The back member of the fork-shaped yoke that holds a surgical lamp head. Dimensions are from its middle.

- A round aluminium hub, 44 mm across, is welded to the middle of its rear face and carries the whole yoke.
- At each end a side member, 20 mm wide and 30 mm high, is welded on, turned 45° forward. The centre lines meet 118 mm to each side.
- The head hangs 292 mm in front, between pivots about 250 mm to each side. The load is 155 N downward, normally shared by both sides; either side must be able to take it all.
- Two 2 mm leads come through the hub, turn inside this member and run to one end. They must be threaded by hand and never chafe.
- Welds are left as welded, without heat treatment.
- It is wiped with disinfectant.
- 400 a year.

The load both bends and twists this member, and the leads need a way through, so a closed tube suits it. I take 20 × 30 × 3 mm in 6061-T6, the same outline as the side members, so that the joints meet edge to edge.

Beside the hub, half the load gives 18 N m of bending, 9 MPa, and 23 N m of torsion, 8 MPa in shear. Together that is about 17 MPa, or about 35 if one side takes everything. Near an untreated weld I count on only 115 MPa, so the margin is ample.

Both ends are sawn at 22.5°, half the 45° turn, which gives matching faces. The centre line is 236 mm long, and the longer face is at the rear.

A 7 mm hole in that face takes a soft bush for the leads. Opposite it, a 12 mm hole lets a hook catch them and turn them along the tube. A plug closes it afterwards. The finish is white paint.

The model, in FreeCAD:

```python
"""Yoke back. x runs along the centre line from one end, so the middle is at x = 118; +y is the rear."""

from math import radians, tan

import FreeCAD as App
import Part
from FreeCAD import Vector

LEAD_HOLE = 7
YOKE_W, YOKE_H, YOKE_WALL, YOKE_CORNER, MITRE = 20, 30, 3, 1, 22.5
BACK_Y = 118
PLUG_D = 12


def yoke_tube(length, end_mitre):
    """A length of the yoke's tube along x, longer on its +y side."""
    y, z = YOKE_W / 2, YOKE_H / 2
    start, end = y * tan(radians(MITRE)), y * tan(radians(end_mitre))
    bore = Part.makeBox(
        length + 2 * YOKE_W,
        YOKE_W - 2 * YOKE_WALL,
        YOKE_H - 2 * YOKE_WALL,
        Vector(-YOKE_W, YOKE_WALL - y, YOKE_WALL - z),
    )
    outline = Part.makePolygon([
        Vector(start, -y, -z),
        Vector(length - end, -y, -z),
        Vector(length + end, y, -z),
        Vector(-start, y, -z),
        Vector(start, -y, -z),
    ])
    bar = Part.Face(outline).extrude(Vector(0, 0, YOKE_H))
    long_edges = [e for e in bar.Edges if abs(e.tangentAt(e.FirstParameter).x) > 0.999]
    return bar.makeFillet(YOKE_CORNER, long_edges).cut(bore)


# The lead hole is in the +y wall, the plug's hole in the -y wall
lead_hole = Part.makeCylinder(LEAD_HOLE / 2, YOKE_W / 2, Vector(BACK_Y, YOKE_W / 2, 0), Vector(0, -1, 0))
plug_hole = Part.makeCylinder(PLUG_D / 2, YOKE_W / 2, Vector(BACK_Y, 0, 0), Vector(0, -1, 0))

back = yoke_tube(2 * BACK_Y, MITRE).cut(lead_hole).cut(plug_hole)

result = back
Part.show(result)
```
